Ten leads rise out of a fixed cable tube into a turning housing. An insert in the housing's bore must keep dust out of the tube and hold the leads apart.

- Housing bore: 74 mm. The tube, bore 62 mm, ends 18 mm below the housing's top face, on the same axis.
- Two inserts lie on top of each other in those 18 mm.
- Leads: three of 14 mm, one of 10, one of 9, four of 7 and one of 6.
- The leads arrive with plugs up to 45 mm across already fitted, and must be replaceable one at a time.
- The housing turns 165° each way above the tube; the leads must not rub on the tube's rim.
- Cement dust. A lip seal below holds back the gears' grease.
- 400 a year.

The plugs rule out threading a lead through a closed hole, so each hole has a slit to the rim and the lead goes in sideways. EPDM sheet 8 mm thick is soft enough to open by hand, and two layers take up 16 of the 18 mm.

The disc is 75 mm across for a bore of 74. Pressing it in shortens the rim by π × 1 = 3.1 mm, and the ten slits of 0.3 mm add up to 3.0 mm, so the bore closes them.

All holes have their lead's own diameter and stand on a radius of 23 mm. The largest then reach out to 30 mm, inside the tube's 31 mm, and at least 4.4 mm of rubber stays between neighbours. Holes and slits form one flat outline, which a laser cuts without a die.

The model, in CadQuery:

```python
"""Tube grommet. A rubber insert over the cable tube. Each lead goes in sideways through a slit, and the turntable's bore squeezes the slits shut."""

import cadquery as cq

CABLE_TUBE = 70
TUBE_WAY = CABLE_TUBE + 4
LEADS = {"J1 power": (14, 52, (9, 7.5)), "J1 encoder": (7, 91, (1.5, 15)), "J2 power": (14, 130, (-5.5, 6.5)), "J2 encoder": (7, 169, (-15, 2)),
         "J3 power": (14, 207, (-9, -7)), "J3 encoder": (7, 246, (-2, -15)), "air": (10, 279, (6.5, -12)), "J4 power": (9, 315, (3, -3)),
         "valve": (6, 345, (13.5, -8)), "J4 encoder": (7, 13, (15, -1.5))}
GROMMET, GROMMET_THICK, LEAD_RING, SLIT = TUBE_WAY + 1, 8, 23, 0.3  # in two layers; the radius that the leads stand on

grommet = cq.Workplane("XY").circle(GROMMET / 2).extrude(GROMMET_THICK)
for d, angle, _ in LEADS.values():
    lead = (
        cq.Workplane("XY")
        .moveTo(LEAD_RING, 0).circle(d / 2).extrude(GROMMET_THICK)
        .moveTo(LEAD_RING * 1.5, 0).rect(LEAD_RING, SLIT).extrude(GROMMET_THICK)
    )
    grommet = grommet.cut(lead.rotate((0, 0, 0), (0, 0, 1), angle))

result = grommet
```
